Warm air leaves a drone's avionics bay through a hole in the left of its belly, and this part guards that hole. Seen from below, the hole is 11 mm wide and 78 mm long with 3 mm corners, centred 32 mm left of the centre line and 340 mm behind the shell's origin, with its length fore and aft. The shell around it is a thin painted plastic skin that curves both ways and slopes up sideways by about 27°; its outer surface is supplied. At least 450 mm² must stay open, and nothing thicker than 10 mm may get in. The part sees airflow at 80 km/h, rain and grass on landing. We need 100 a year.

The part has to lie on a doubly curved skin, and 100 a year don't justify a moulding tool, so I print it in PA12. Its underside copies the shell's surface at a distance of 0.15 mm, which is the bond line, and it is about 2 mm thick.

The outline is 15 x 84 mm with 3 mm corners. That laps the shell by 2 mm along the sides and 3 mm at the ends, enough for glue all round. Because it sits outside, it can be bonded on after the shell is closed.

Three openings of 8 x 23 mm leave 540 mm² free, and 8 mm keeps out what the brief names. The two bars between them are 3 mm wide and tie the long sides together. All openings are cut straight up, in line with the hole behind.

CAD program (CadQuery, mm):

```python
"""Left belly vent, in its place on the shell: X runs to the right, Y to the nose, Z up from the plane where the shell's halves meet."""

import math
import cadquery as cq

DRAFT = 1.5
FIT = 0.15  # bond line
HULL_ROWS = ((422, 0, 0, 0, 2.1, 2.1), (385, 48, 46, 38, 2.1, 2.1), (330, 76, 72, 57, 2.1, 2.1), (250, 95, 91, 67, 2.1, 2.1),
             (150, 101, 101, 75, 2.1, 2.1), (50, 101, 103, 82, 2.1, 2.1), (-60, 98, 98, 88, 2.1, 2.1), (-160, 91, 89, 87, 2.1, 2.1),
             (-270, 78, 78, 76, 2.1, 2.1), (-360, 64, 67, 63, 2.1, 2.1), (-470, 48, 54, 48, 2.1, 2.1), (-570, 37, 43, 36, 2.1, 2),
             (-680, 29, 33, 29, 2, 2), (-800, 24, 24, 24, 2, 2))
VENT = (11, 78)
VENT_AT = (32, -340)


def last_before(values, at):
    """The index of the last of some rising values that is not past a place."""
    return sum(v <= at for v in values) - 1


def eased(rows, at):
    """The row at a place between the given ones, on curves that pass through them and never overshoot."""
    steps = [b[0] - a[0] for a, b in zip(rows, rows[1:])]
    rates = [[(v - u) / h for u, v in zip(a[1:], b[1:])] for a, b, h in zip(rows, rows[1:], steps)]
    slopes = [rates[0], *([2 * p * q / (p + q) if p * q > 0 else 0 for p, q in zip(a, b)] for a, b in zip(rates, rates[1:])), rates[-1]]
    k = min(max(last_before([r[0] for r in rows], at), 0), len(steps) - 1)
    t, h = (at - rows[k][0]) / steps[k], steps[k]
    return [(1 + 2 * t) * (1 - t) ** 2 * a + t * (1 - t) ** 2 * h * p + t * t * (3 - 2 * t) * b + t * t * (t - 1) * h * q
            for a, b, p, q in zip(rows[k][1:], rows[k + 1][1:], slopes[k], slopes[k + 1])]


def girth(rows, y, inset=0):
    """Half width, height above and depth below the parting of a round-nosed body, inset under its skin; then its fullness."""
    nose = rows[0][0]
    along = [(math.sqrt(nose - r[0]), *r[1:]) for r in rows]
    here, aft = eased(along, math.sqrt(nose - y)), eased(along, math.sqrt(nose - y + 0.01))
    slopes = [(b - a) / 0.01 for a, b in zip(here[:3], aft)]
    return [v - inset * math.hypot(1, s) for v, s in zip(here, slopes)] + here[3:]


def arch(y, half, high, power):
    """Half a section across Y: a full ellipse that leans in from the parting by the draft."""
    lean, turns = math.tan(math.radians(DRAFT)) * abs(high), [k * math.pi / 200 for k in range(201)]
    rise = [math.sin(t) ** (2 / power) if 0 < k < 200 else 0 for k, t in enumerate(turns)]
    fine = [cq.Vector((half - lean * r) * math.copysign(abs(math.cos(t)) ** (2 / power), math.cos(t)), y, high * r)
            for t, r in zip(turns, rise)]
    run = [0]
    for a, b in zip(fine, fine[1:]):
        run.append(run[-1] + (b - a).Length)
    points = [fine[0]]
    for k in range(1, 12):
        s = run[-1] * k / 12
        i = last_before(run, s)
        points.append(fine[i] + (fine[i + 1] - fine[i]) * ((s - run[i]) / (run[i + 1] - run[i])))
    points.append(fine[-1])
    ways = [cq.Vector(-lean, 0, way * high).normalized() * (run[-1] / 12) for way in (1, -1)]
    return cq.Edge.makeSpline(points, tangents=ways, parameters=list(range(13)), scale=False)


def ring(rows, y, inset, past):
    """The lower half of a section on a skirt that reaches past the parting."""
    half, _, below, _, lower = girth(rows, y, inset)
    skirt = [cq.Vector(*p) for p in ((-half, y, 0), (-half - 0.1, y, past), (half + 0.1, y, past), (half, y, 0))]
    return cq.Wire.assembleEdges([arch(y, half, -below, lower), *(cq.Edge.makeLine(a, b) for a, b in zip(skirt, skirt[1:]))])


def trunk(rows, front, back, inset=0, past=0):
    """A length of the lower half of such a body, clear of its nose."""
    count = max(round((front - back) / 14), 2)
    rings = [ring(rows, front + (back - front) * k / count, inset, past) for k in range(count + 1)]
    return cq.Workplane(obj=cq.Solid.makeLoft(rings))


def hull_layer(front, back, outer, inner):
    """What lies between two depths under the belly."""
    return trunk(HULL_ROWS, front, back, outer, 1).cut(trunk(HULL_ROWS, front + 3, back - 3, inner, 2))


def make_belly_vent():
    """The grille over the right air outlet."""
    slots = (
        cq.Workplane("XY")
        .center(*VENT_AT)
        .rarray(1, VENT[1] / 3, 1, 3)
        .rect(VENT[0] - 3, VENT[1] / 3 - 3)
        .extrude(-150)
        .edges("|Z")
        .fillet(2)
    )
    grille = (
        cq.Workplane("XY")
        .center(*VENT_AT)
        .rect(VENT[0] + 4, VENT[1] + 6)
        .extrude(-150)
        .edges("|Z")
        .fillet(3)
        .cut(slots)
    )
    return hull_layer(VENT_AT[1] + 50, VENT_AT[1] - 50, -2.2, -FIT).intersect(grille)


part = make_belly_vent()

result = part.mirror("YZ")
```
